The neck of a doll robot turns the head by 60 degrees each way and carries the hinge on which it tilts, with motor stall giving up to 0.09 N m on either axis. From the top face of the chest's bearing, on the turning axis, a hollow 8 mm journal stands 7.8 high with a 2.15 mm wide groove centred at 5.9; two turning lines of 0.3 mm arrive at height 1.8 past a guide whose near edge is 7.25 behind the axis; and a 2 mm hinge pin lies fore and aft at 17.5, through a tongue 3.2 thick with a pulley of 5.3 radius. One 1.0 mm sheath from the journal ends below that pulley in a ferrule with a 2.8 nose and 3.4 tail, 4 long, and a second leaves toward the back; 20 are built a year.

Pulley, collar and hinge fork have to share about 21 mm of height, so I make them one printed PA12 piece and ream its bores.

At the bottom is the turning pulley, 6.8 mm in radius, which passes the guide by 0.45. The chest and the collar cover both its faces, so the lines are knotted through a cross hole that opens at the rim. A low ring under it, 9.7 across, touches only the bearing's inner ring.

The journal is pressed into an eight-sided collar with 2.7 mm of wall at its flats. A press fit in nylon can creep, so three set screws also reach into the journal's groove.

Two cheeks, each 2.5 thick, stand 3.8 apart and leave the tongue 0.3 on each side. The ferrule goes in from below before the journal. Its mouth, at 10.8, clears the tilting pulley by 1.4. A slot behind it lets the second sheath out.

The part in CadQuery (millimetres):

```python
"""Neck. Turns on the chest's bearing, on whose top face its origin lies."""

import math
import cadquery as cq

FITS = {"line": 0.68, "bond 1.5": 1.58, "bond 2.8": 2.83, "press 2": 1.95, "press 8": 7.92}
LEAD_IN = 0.3
KNOT_POCKET = 1.5
FERRULE_NOSE, FERRULE_NOSE_L, FERRULE_TAIL = 2.8, 2.4, 3.4
SOCKET_WALL = 0.9
SOCKET_PLAY = 0.1
GROOVE_DEPTH = 0.8
GROOVE_MOUTH = 1.0
GROOVE_FLOOR = 0.6
KNOT_DEPTH = 2
BEARING_W = 3.5
FLANGE_D = 9.2
JOURNAL_L = 11.3
JOURNAL_GROOVE_AT = 1.9
JOURNAL_GROOVE_D = 7.5
LOCK_SCREW_L = 3
LOCK_TOP = JOURNAL_GROOVE_D / 2 + LOCK_SCREW_L
TILT_RISE = 17.5
NECK_LOCK_Z, NECK_LOCK_ANGLES = JOURNAL_L - BEARING_W - JOURNAL_GROOVE_AT, (-90, -25, -155)
DRUM_LEVEL, DRUM_RADIUS, KNOT_ANGLE = 1.8, 6.8, -60
SOCKET_MOUTH, SOCKET_L = 10.8, 4


def polar(radius, angle):
    return radius * math.cos(math.radians(angle)), radius * math.sin(math.radians(angle))


def cylinder(diameter, bottom, top):
    """A cylinder about the neck's own axis."""
    return cq.Workplane("XY", origin=(0, 0, bottom)).circle(diameter / 2).extrude(top - bottom)


# the drum with the groove for the head turn's lines, on its flange
floor = DRUM_RADIUS - GROOVE_DEPTH
flange_r = (FLANGE_D + 0.5) / 2
drum = (
    cq.Workplane("XZ")
    .polyline([
        (0, 0), (flange_r, 0), (flange_r, 0.5), (DRUM_RADIUS, 0.5),
        (DRUM_RADIUS, DRUM_LEVEL - GROOVE_MOUTH / 2), (floor, DRUM_LEVEL - GROOVE_FLOOR / 2),
        (floor, DRUM_LEVEL + GROOVE_FLOOR / 2), (DRUM_RADIUS, DRUM_LEVEL + GROOVE_MOUTH / 2),
        (DRUM_RADIUS, 3.1), (0, 3.1),
    ])
    .close()
    .revolve(360, (0, 0, 0), (0, 1, 0))
)

block = (
    cq.Workplane("XY", origin=(0, 0, 3.1))
    .polygon(8, 2 * 7.2)
    .extrude(10.8 - 3.1)
    .edges("|Z").fillet(1.5)
    .rotate((0, 0, 0), (0, 0, 1), 22.5)
)

# the cheeks, with the seats for the tilt's pin
cheek = (
    cq.Workplane("XZ", origin=(0, 4.4, 0))
    .polyline([(-5.5, 10.8), (5.5, 10.8), (3.3, TILT_RISE + 3.6), (-3.3, TILT_RISE + 3.6)])
    .close()
    .extrude(4.4 - 1.9)
    .edges("|Y and >Z").fillet(3.4)
    .faces(">Y").workplane(origin=(0, 0, TILT_RISE)).hole(FITS["press 2"])
    .faces(">Y").edges(cq.selectors.RadiusNthSelector(0)).chamfer(LEAD_IN)
)

# the journal's seat
neck = (
    drum.union(block)
    .union(cheek)
    .union(cheek.translate((0, -4.4 - 1.9, 0)))
    .cut(cylinder(FITS["press 8"], 0, JOURNAL_L - BEARING_W + 0.2))
    .faces("<Z").edges(cq.selectors.RadiusNthSelector(0)).chamfer(LEAD_IN)
)

# way for the nod's sheath
neck = neck.cut(
    cq.Workplane("YZ", origin=(-0.3, 0, 0))
    .polyline([(1.9, 7), (4.4, 8), (8, 8.5), (8, 12.5), (4.4, 12), (1.9, 9)])
    .close()
    .extrude(1.9 + 0.3)
)

# for the set screws that bear in the journal's groove
for angle in NECK_LOCK_ANGLES:
    outward = cq.Workplane(cq.Plane((0, 0, NECK_LOCK_Z), (0, 0, 1), (*polar(1, angle), 0)))
    neck = neck.cut(outward.circle(FITS["bond 1.5"] / 2).extrude(LOCK_TOP))
    neck = neck.cut(outward.workplane(offset=LOCK_TOP).circle(2.2 / 2).extrude(4))

# the boss with the ferrule in which the head tilt's sheath ends
shoulder = SOCKET_MOUTH - FERRULE_NOSE_L
socket_d = FERRULE_NOSE + 2 * SOCKET_WALL
neck = (
    neck.union(cylinder(socket_d, shoulder, SOCKET_MOUTH))
    .cut(cylinder(FITS["bond 2.8"], shoulder, SOCKET_MOUTH))
    .cut(cylinder(FERRULE_TAIL + 2 * SOCKET_PLAY, SOCKET_MOUTH - SOCKET_L, shoulder))
    .cut(cylinder(socket_d, SOCKET_MOUTH, SOCKET_MOUTH + 1))
)

# a line goes through a cross hole, and its knot lies in the pocket at the far end, open at the rim
knot_x, knot_y = polar(floor, KNOT_ANGLE)
neck = neck.cut(
    cq.Workplane("YZ", origin=(0, knot_y, DRUM_LEVEL)).circle(FITS["line"] / 2).extrude(knot_x, both=True)
)
pocket_l = 2 * KNOT_DEPTH + GROOVE_DEPTH
for x in (knot_x - KNOT_DEPTH, -knot_x - KNOT_DEPTH - GROOVE_DEPTH):
    neck = neck.cut(
        cq.Workplane("YZ", origin=(x, knot_y, DRUM_LEVEL)).circle(KNOT_POCKET / 2).extrude(pocket_l)
    )

result = neck
```
